- Function: lower housing of a vacuum gripper; it spreads vacuum from the chamber above over a perforated plate below.
- Datum: centre of the bottom rim, z up. Outline 220 x 80 mm to match the housing above; height at most 22 mm.
- Plate: 215 x 75 x 3.04 mm, flush with the rim. Studs 4.2 mm across and 10 mm long rise from its underside on 202.4 x 62.4 mm and take M3 screws from above.
- Sponge gasket on the plate: 7 mm wide, to be squeezed to 3.1 mm. Its centreline is a 202.4 x 62.4 mm octagon with 12 mm corner cuts.
- Housing above: chamber over x -21.4 to 69.8, y ±36.4; six 9.4 mm spigots, 2 mm long, with M4 threads at x -10, 22, 62, y ±12; O-ring of 1.5 mm cord round the chamber.
- Suction at -0.6 bar lifts the plate with 740 N.
- 2,000 a year.

Everything here faces up or down, so a plain two-plate mould makes it in PC-ABS, without slides.

The 740 N on the plate must not bow it into the tray. Twelve posts, 3.6 mm at the tip, and four corner bosses meet it. The corner bosses stand outside the vacuum and take less than the posts. A middle post backs 32 x 31.2 mm of the plate, which puts 60 N on it, or 5.9 MPa; PC-ABS bears that easily.

Ribs 10 mm deep stiffen the 2.6 mm top. They stop 3.6 mm above the plate, so air can cross beneath them. A 2.4 mm wall follows the octagon and ends 3.1 mm above the plate, which sets the sponge's squeeze and leaves the corner screws outside the vacuum.

Four slots of 22 x 7 mm lead up into the chamber between the ribs; together they open 574 mm². The O-ring groove is 1.15 mm deep, which squeezes the 1.5 mm cord by 23%. Sockets 9.7 mm across take the spigots and locate the housing.

The model, in CadQuery:

```python
"""Tray."""

import cadquery as cq
from math import copysign, radians, sqrt, tan

LENGTH, WIDTH = 220, 80
CORNER_R = 8
DRAFT = 1
BOSS_DRAFT = 0.75
TRAY_H = 19.2
BODY_X1 = 73.4
PATTERN = (202.4, 62.4)
CORNERS = [(i * PATTERN[0] / 2, j * PATTERN[1] / 2) for i in (-1, 1) for j in (-1, 1)]
CLEAR = {1.6: 1.8, 2.5: 2.9, 3: 3.4, 4: 4.5}  # ISO 273 clearance holes
RIB_T = 1.6
PLATE_L, PLATE_W, PLATE_R = 215, 75, 5.5
PLATE_T = 3.04  # hangs on its corners; gasket and blow-off together bow it 0.9 at most, half the gasket's squeeze
CELL_PITCH = 32
ROW_PITCH = 16
CELLS_IN_ROW = 6
STANDOFF_D = 4.2
RIM_R = 0.8
TRAY_WALL, TRAY_TOP, PLATE_PLAY = 3.2, 2.6, 0.3
SPONGE_T = 3.1
SEAL_WALL_T, SEAL_CUT, TRAY_BOSS_D, CORNER_HOLE_D = 2.4, 12, 8, 4
TRAY_RIB_H, CROSS_RIB_T, POST_D, END_RIB_X = 10, 2, 3.6, 68
RIB_XS = [(i - (CELLS_IN_ROW - 1) / 2) * CELL_PITCH for i in range(CELLS_IN_ROW)]
WINDOW, WINDOW_AT = (22, 7), [(x, y) for x in (0, CELL_PITCH) for y in (-23.5, 23.5)]
TRAY_SCREWS = [(x, y) for x in (-10, 22, 62) for y in (-12, 12)]  # each pair beside a cross rib
SCREW_BOSS_D, SPIGOT_H = 9.4, 2
GROOVE_W = 2
GROOVE_DEPTH = 1.15
CORD_OFFSET = 1.25
BODY_WALL = 3.6
CHAMBER_R = 4
CHAMBER_X0 = -21.4
CHAMBER_X1 = BODY_X1 - BODY_WALL


def revolved(*outline):
    """A round body from its half section, given as (diameter, z)."""
    return (
        cq.Workplane("XZ")
        .polyline([(d / 2, z) for d, z in outline])
        .close()
        .revolve(360, (0, 0, 0), (0, 1, 0))
    )


def taper(length):
    """What draft adds to a diameter over a length."""
    return 2 * length * tan(radians(BOSS_DRAFT))


def boss(d, tip, root):
    """A drafted boss, d across at its tip."""
    return revolved((0, tip), (d, tip), (d + taper(abs(root - tip)), root), (0, root))


def seat(d, mouth, floor):
    """A drafted hole, d across at its mouth."""
    return revolved((0, mouth), (d, mouth), (d - taper(abs(floor - mouth)), floor), (0, floor))


def rib(length, thickness, tip, root, turn=0):
    """A drafted rib that hangs from z = root."""
    grow = taper(root - tip)
    return (
        cq.Workplane("XY", origin=(0, 0, tip))
        .rect(length, thickness)
        .workplane(offset=root - tip)
        .rect(length + grow, thickness + grow)
        .loft()
        .rotate((0, 0, 0), (0, 0, 1), turn)
    )


def placed(body, points):
    """Copies of a body at the given points."""
    return cq.Workplane("XY").pushPoints(points).eachpoint(lambda loc: body.val().moved(loc))


def rounded_rect(length, width, r):
    return cq.Sketch().rect(length, width).vertices().fillet(r)


def chamber_outline(grow=0):
    return rounded_rect(
        CHAMBER_X1 - CHAMBER_X0 + 2 * grow, WIDTH - 2 * BODY_WALL + 2 * grow, CHAMBER_R + grow
    ).moved(cq.Location(((CHAMBER_X0 + CHAMBER_X1) / 2, 0, 0)))


def seal_line(grow):
    """Corners of the octagon on which tray and plate seal; it leaves the corner screws outside the vacuum."""
    x, y, cut = PATTERN[0] / 2 + grow, PATTERN[1] / 2 + grow, SEAL_CUT + grow * (2 - sqrt(2))
    half = [(x, cut - y), (x, y - cut), (x - cut, y), (cut - x, y)]
    return half + [(-u, -v) for u, v in half]


def make_tray():
    ceiling = TRAY_H - TRAY_TOP
    root = ceiling + 1
    seal_z = PLATE_T + SPONGE_T
    seal_h = root - seal_z
    seal_wall = (
        cq.Workplane("XY", origin=(0, 0, seal_z))
        .polyline(seal_line(SEAL_WALL_T / 2))
        .close()
        .workplane(offset=seal_h)
        .polyline(seal_line(SEAL_WALL_T / 2 + taper(seal_h) / 2))
        .close()
        .loft()
    )
    seal_wall = seal_wall.cut(
        cq.Workplane("XY", origin=(0, 0, seal_z))
        .polyline(seal_line(-SEAL_WALL_T / 2))
        .close()
        .extrude(seal_h, taper=BOSS_DRAFT)
    )

    tray = (
        cq.Workplane("XY")
        .placeSketch(rounded_rect(LENGTH, WIDTH, CORNER_R))
        .extrude(TRAY_H, taper=DRAFT)
        .faces(">Z").edges().fillet(0.3)
        .faces("<Z").edges().fillet(RIM_R)
    )
    tray = tray.cut(
        cq.Workplane("XY")
        .placeSketch(rounded_rect(LENGTH - 2 * TRAY_WALL, WIDTH - 2 * TRAY_WALL, CORNER_R - TRAY_WALL))
        .extrude(ceiling, taper=DRAFT)
    )
    # rebate for the plate
    tray = tray.cut(
        cq.Workplane("XY")
        .placeSketch(rounded_rect(PLATE_L + 2 * PLATE_PLAY, PLATE_W + 2 * PLATE_PLAY, PLATE_R + PLATE_PLAY))
        .extrude(PLATE_T, taper=BOSS_DRAFT)
    )

    # Sealing wall, ribs, and the posts and corner bosses that carry the plate
    tray = tray.union(seal_wall)
    tray = tray.union(rib(LENGTH - 2 * TRAY_WALL + 1, RIB_T, ceiling - TRAY_RIB_H, root))
    cross_rib = rib(WIDTH - 2 * TRAY_WALL + 1, CROSS_RIB_T, ceiling - TRAY_RIB_H, root - 0.8, 90)
    tray = tray.union(placed(cross_rib, [(x, 0) for x in (*RIB_XS, END_RIB_X)]))
    tray = tray.union(placed(boss(POST_D, PLATE_T, root), [(x, y) for x in RIB_XS for y in (-ROW_PITCH, ROW_PITCH)]))
    for x, y in CORNERS:
        corner_rib = rib(15, RIB_T, ceiling - TRAY_RIB_H, root, copysign(45, x * y))
        tray = tray.union(corner_rib.translate((x - copysign(0.6, x), y - copysign(0.6, y), 0)))
    corner_hole = revolved((0, 0), (CORNER_HOLE_D, 0), (CORNER_HOLE_D, TRAY_H - 0.7), (CORNER_HOLE_D + 0.8, TRAY_H), (0, TRAY_H))
    tray = (
        tray.union(placed(boss(TRAY_BOSS_D, PLATE_T, root), CORNERS))
        .cut(placed(seat(STANDOFF_D + 1, 0, TRAY_H - 2 * TRAY_TOP), CORNERS))
        .cut(placed(corner_hole, CORNERS))
    )

    # Face toward the body: sockets for its bosses, suction windows, gasket groove
    socket = revolved((0, ceiling - SPIGOT_H), (CLEAR[4], ceiling - SPIGOT_H), (CLEAR[4], TRAY_H - SPIGOT_H), (SCREW_BOSS_D + 0.3, TRAY_H - SPIGOT_H),
                      (SCREW_BOSS_D + 0.7, TRAY_H), (0, TRAY_H))
    tray = (
        tray.union(placed(boss(SCREW_BOSS_D + 3.4, ceiling - SPIGOT_H, root), TRAY_SCREWS))
        .cut(placed(socket, TRAY_SCREWS))
    )
    window_grow = 2 * TRAY_TOP * tan(radians(DRAFT))
    window = (
        cq.Workplane("XY", origin=(0, 0, ceiling))
        .slot2D(*WINDOW)
        .workplane(offset=TRAY_TOP)
        .slot2D(WINDOW[0] + window_grow, WINDOW[1] + window_grow)
        .loft()
    )
    tray = tray.cut(placed(window, WINDOW_AT))
    top = cq.Workplane("XY", origin=(0, 0, TRAY_H))
    groove = (
        top.placeSketch(chamber_outline(CORD_OFFSET + GROOVE_W / 2))
        .extrude(-GROOVE_DEPTH, combine=False)
        .cut(
            cq.Workplane("XY", origin=(0, 0, TRAY_H))
            .placeSketch(chamber_outline(CORD_OFFSET - GROOVE_W / 2))
            .extrude(-GROOVE_DEPTH)
        )
    )
    return tray.cut(groove)


result = make_tray()
```
